Each pole of a 12 kV vacuum circuit breaker makes and breaks its current between two round butt contacts. This is the upper one, which stands still.

- Stem above it: a copper shoulder 28 mm across, with a central pilot 11.9 mm in diameter and 2.9 long.
- Opposite: a moving contact on the same axis, to be made as this part's mirror image. It opens by 9 to 10 mm.
- Around both: a floating metal shield of 76 mm bore. Stay further from it than the open gap.
- Current: 630 A continuously, 25 kA for 4 s, 63 kA peak. Closed, the faces are pressed together with 2,400 N.
- Open, the gap must hold a 75 kV impulse.
- When 25 kA is broken, the arc must keep moving over the face.
- Sealed in vacuum for 10,000 operations.
- 3,600 a year.

An arc that stands still melts a pit, so four curved slots divide the disc into petals. Each slot is 3 mm wide, starts 14.5 mm from the axis and sweeps 56° before it leaves the rim. Current for an arc on a petal has to follow that curve, and its own field drives the arc round.

A dish 20 mm across and 1 deep keeps the faces from touching in the middle, where current would run straight through and drive nothing. The diameter of 54 leaves (76 − 54)/2 = 11 mm to the shield, more than the largest gap. Edges are rounded by 2 mm for the impulse voltage.

Copper carries the current, and chromium resists welding and erosion. At 3,600 a year there would be 14,400 curved slots to mill, so they are pressed in before sintering; the disc is then turned all over.

The stem's socket is 12 mm wide and 3 deep, 0.1 deeper than the pilot, so the brazed joint closes on the shoulder.

CAD program (CadQuery, mm):

```python
"""Fixed contact."""

from math import cos, hypot, radians, sin
import cadquery as cq

CONTACT_D = 54
CONTACT_T = 8
PILOT_D = 12
PILOT_L = 3
CONTACT_DISH = (20, 1)
CONTACT_STOCK = 0.5
ARC_SLOTS, ARC_SLOT_W, ARC_SLOT_WAY = 4, 3, ((16, 0), (21, 34), (29, 62))  # radius and angle along a slot


def polar(centre, radius, angle):
    return centre[0] + radius * cos(radians(angle)), centre[1] + radius * sin(radians(angle))


def contact_petals(hand):
    """Spiral slots bend the current so that its own field spins the arc. The two contacts mirror each other."""
    start, middle, end = [polar((0, 0), radius, hand * angle) for radius, angle in ARC_SLOT_WAY]
    slot = (
        cq.Workplane("XY")
        .moveTo(*start)
        .threePointArc(middle, end)
        .wire()
        .offset2D(ARC_SLOT_W / 2)
        .extrude(CONTACT_T)
    )
    petals = cq.Workplane("XY").circle(CONTACT_D / 2 + CONTACT_STOCK).extrude(CONTACT_T)
    for i in range(ARC_SLOTS):
        petals = petals.cut(slot.rotate((0, 0, 0), (0, 0, 1), i * 360 / ARC_SLOTS))
    return (
        petals.edges("|Z")
        .filter(lambda tip: hypot(tip.Center().x, tip.Center().y) > CONTACT_D / 2 and abs(tip.Center().y) > 0.01)
        .fillet(1.2)
    )


def contact_disc(hand):
    """The face is z = 0."""
    disc = (
        cq.Workplane("XY")
        .circle(CONTACT_D / 2)
        .extrude(CONTACT_T)
        .edges("%CIRCLE")
        .fillet(2)
        .faces("<Z")
        .workplane()
        .hole(*CONTACT_DISH)
        .faces(">Z")
        .workplane()
        .hole(PILOT_D, PILOT_L)
    )
    return disc.intersect(contact_petals(hand))


result = contact_disc(1)
```
